Eight 7.938 mm balls must stay evenly spaced on a 33.5 mm circle between two bearing rings. The part that spaces them goes in from one side, after the balls are in place, and has to stay there by itself. The inner ring's land is 28 mm across and the outer ring's shoulder 39 mm. Seals close the space 6.6 mm to either side of the ball centres. The balls travel round at up to about 1900 rpm in lithium grease, between -20 and 100 °C, and carry the bearing's load themselves. We make 50,000 bearings a year, with one of these in each.

Only light spacing forces act here, so a single injection moulding in PA6-GF30 does the job, with no rivets. A back ring, 1.3 mm thick and hollowed to 0.85 mm under each ball, carries a pair of claws for each ball.

The pockets are 8.1 mm, which leaves the balls 0.16 mm of play. The claws reach 1.35 mm past the ball centres and wrap 220 degrees. Their mouth is 7.64 mm wide, so each claw springs about 0.15 mm to let a ball in, and then holds the cage on.

The ring runs from 30.2 to 35 mm in diameter, 1.1 mm clear of the inner land and 2 mm clear of the outer shoulder. Its back is 4.9 mm from the ball centres, 1.7 mm short of the seal. All pockets open to one side. The tool draws the fingers behind the claws first, so the claws can spring off their cores.

The model, in CadQuery:

```python
"""Cage."""

import math

import cadquery as cq

BALLS = 8
PITCH_D = 33.5
CAGE_ID, CAGE_OD, CAGE_BACK, CAGE_RING, POCKET_D, CLAW_D = 30.2, 35, 4.9, 1.3, 8.1, 10
CLAW_H = 1.35  # the claws wrap 220 degrees of a ball
ROOT_R = 0.5

# A back ring with a pair of springy claws for each ball
pocket_r = POCKET_D / 2
floor = CAGE_BACK - CAGE_RING
dimple = math.acos(floor / pocket_r)  # half angle of the ball's dimple in the floor
pocket = (
    cq.Workplane("XZ")
    .moveTo(0, -pocket_r)
    .threePointArc(
        (pocket_r * math.sin(dimple / 2), -pocket_r * math.cos(dimple / 2)),
        (pocket_r * math.sin(dimple), -floor),
    )
    .lineTo(pocket_r - ROOT_R, -floor)
    .tangentArcPoint((pocket_r, ROOT_R - floor), relative=False)
    .lineTo(pocket_r, 0)
    .tangentArcPoint((0, pocket_r), relative=False)
    .close()
    .revolve(360, (0, 0, 0), (0, 1, 0))
)
pockets = (
    cq.Workplane("XY")
    .polarArray(PITCH_D / 2, 180 / BALLS, 360, BALLS)
    .eachpoint(lambda loc: pocket.val().moved(loc))
)

claws = (
    cq.Workplane("XY", origin=(0, 0, -CAGE_BACK))
    .polarArray(PITCH_D / 2, 180 / BALLS, 360, BALLS)
    .circle(CLAW_D / 2)
    .extrude(CAGE_BACK + CLAW_H, taper=1)
)

draft = (CAGE_BACK + CLAW_H) * math.tan(math.radians(1))
envelope = (
    cq.Workplane("XZ")
    .polyline(
        [
            (CAGE_ID / 2, -CAGE_BACK),
            (CAGE_OD / 2, -CAGE_BACK),
            (CAGE_OD / 2 - draft, CLAW_H),
            (CAGE_ID / 2 + draft, CLAW_H),
        ]
    )
    .close()
    .revolve(360, (0, 0, 0), (0, 1, 0))
)

# The claws' roots are filleted where they rise from the ring
result = (
    cq.Workplane("XY", origin=(0, 0, -CAGE_BACK))
    .circle(CAGE_OD / 2 + CLAW_D)
    .extrude(CAGE_RING)
    .union(claws)
    .edges()
    .filter(lambda e: abs(e.Center().z + floor) < 0.01 and e.Length() < math.pi * CLAW_D)
    .fillet(ROOT_R)
    .intersect(envelope)
    .cut(pockets)
)
```
